- Needed 300 times a year: backs up a thin sloping cover where a robot's cable hose enters, and carries the hose's pull of up to 200 N.
- Datum: upper edge of the 45° slope, s down it, y across; the slope is 99 long.
- Cover: 1.5 mm sheet, flat inside for y ±70. Its vertical back has a window 100 wide, y ±50, that starts 16 mm below the slope's lower edge; the bracket's M6 screws go in through it, and their heads stand in it.
- Bracket: vertical face below the slope's lower edge, 24 mm down to two M6 threads at y ±38; 3 mm free between bracket and cover.
- Through both: M36 gland at s 47, y 0; M12 unions at s 25, 47 and 69, y −52; M12 button at s 78, y 48; socket body 21 mm at s 40, y 48, with M3 screws at s 25 and 55.
- One M4 earth screw, on the inside, at s 85, y 0.

The pull must go round a 45° corner into the bracket, and only 3 mm is free there. A bent 3 mm steel sheet fills that space exactly, and laser cutting makes all the holes in the blank.

The plate is 136 wide and starts 4 mm down the slope, clear of the cover's upper bend. Its tail runs 10 mm past the M6 screws. With 200 N square to the slope, the lever from gland to screws is about 68 mm: 13.5 N m on the 123 mm left between the holes, 123 × 3² / 6, gives 73 MPa. That is about half the yield of soft steel.

Three millimetres also hold M3 threads, so the socket's screws need no nuts; they are tapped in a jig after bending. The earth screw gets a clinch nut. Zinc keeps the contact conducting.

The part in CadQuery (millimetres):

```python
"""Gland plate. Its x runs down the slope from the upper edge, as s; z points out of the slope, from the plate's inner face, 4.5 under the cover's outside. Its tail is screwed to the bracket."""

from math import cos, radians, sin, sqrt, tan
import cadquery as cq

CLEARANCE = {3: 3.4, 4: 4.5, 5: 5.5, 6: 6.6, 8: 9, 10: 11, 16: 18}
CLINCH = {3: (4.2, 6.3, 1.5), 4: (5.4, 7.9, 2)}  # hole, body, height
HOSE_THREAD = 36
SHEET_T = 1.5
MIDDLE_Z = 314
SLOPE_X = 240
MIDDLE_BACK = 310
SLOPE_Z = MIDDLE_Z - (MIDDLE_BACK - SLOPE_X)
GLAND_S, UNION_S, UNION_Y, USER_S, USER_Y, BUTTON_S = 47, (25, 47, 69), -52, 40, 48, 78  # down the slope, and across
GLAND_PLATE, GLAND_EARTH_S = (4, 136, 3), 85  # its start down the slope, width and thickness: it carries the hose to the harness bracket
UNION_THREAD = 12
USER_HOLES = 30
USER_CUT = 22
GLAND_SCREWS, GLAND_TAIL = (38, 220), 10  # y, and height on the scale that has the slope's upper edge at MIDDLE_Z; the tail runs so far past them


def polar(r, angle):
    return r * cos(radians(angle)), r * sin(radians(angle))


def pair(x, y):
    return [(x, -y), (x, y)]


USER_POINTS = [(USER_S + side * USER_HOLES / 2, USER_Y) for side in (-1, 1)]
SLOPE_L = (MIDDLE_BACK - SLOPE_X) * sqrt(2)


def gland_tail():
    """Where the plate's outside turns down from the slope."""
    short = SHEET_T * tan(radians(45 / 2))
    return SLOPE_L - short, SLOPE_Z - short - GLAND_SCREWS[1]


GLAND_HOLES = [
    ([(GLAND_S, 0)], HOSE_THREAD + 0.5),
    ([*[(s, UNION_Y) for s in UNION_S], (BUTTON_S, USER_Y)], UNION_THREAD + 0.4),
    ([(USER_S, USER_Y)], USER_CUT),
    ([(GLAND_EARTH_S, 0)], CLINCH[4][0]),
    (USER_POINTS, 3),  # tapped
]

(start, width, t), (corner, drop) = GLAND_PLATE, gland_tail()
(x, z), end = ((corner + polar(length, -45)[0], t + polar(length, -45)[1]) for length in (drop, drop + GLAND_TAIL))
inner_corner = corner - t * tan(radians(45 / 2))
inner_end = (end[0] + polar(t, -135)[0], end[1] + polar(t, -135)[1])

# Bent sheet; the inner radius is t
part = (
    cq.Workplane("XZ")
    .polyline([(start, t), (corner, t), end, inner_end, (inner_corner, 0), (start, 0)])
    .close()
    .extrude(width / 2, both=True)
    .edges(cq.selectors.NearestToPointSelector((corner, 0, t)))
    .fillet(2 * t)
    .edges(cq.selectors.NearestToPointSelector((inner_corner, 0, 0)))
    .fillet(t)
)

# Holes in the slope
for points, d in GLAND_HOLES:
    part = part.copyWorkplane(cq.Workplane("XY", origin=(0, 0, t))).pushPoints(points).hole(d, t)

# Screw holes in the tail
tail = cq.Plane(origin=(x, 0, z), xDir=(1, 0, -1), normal=(1, 0, 1))
part = part.copyWorkplane(cq.Workplane(tail)).pushPoints(pair(0, GLAND_SCREWS[0])).hole(CLEARANCE[6], t)

result = part
```
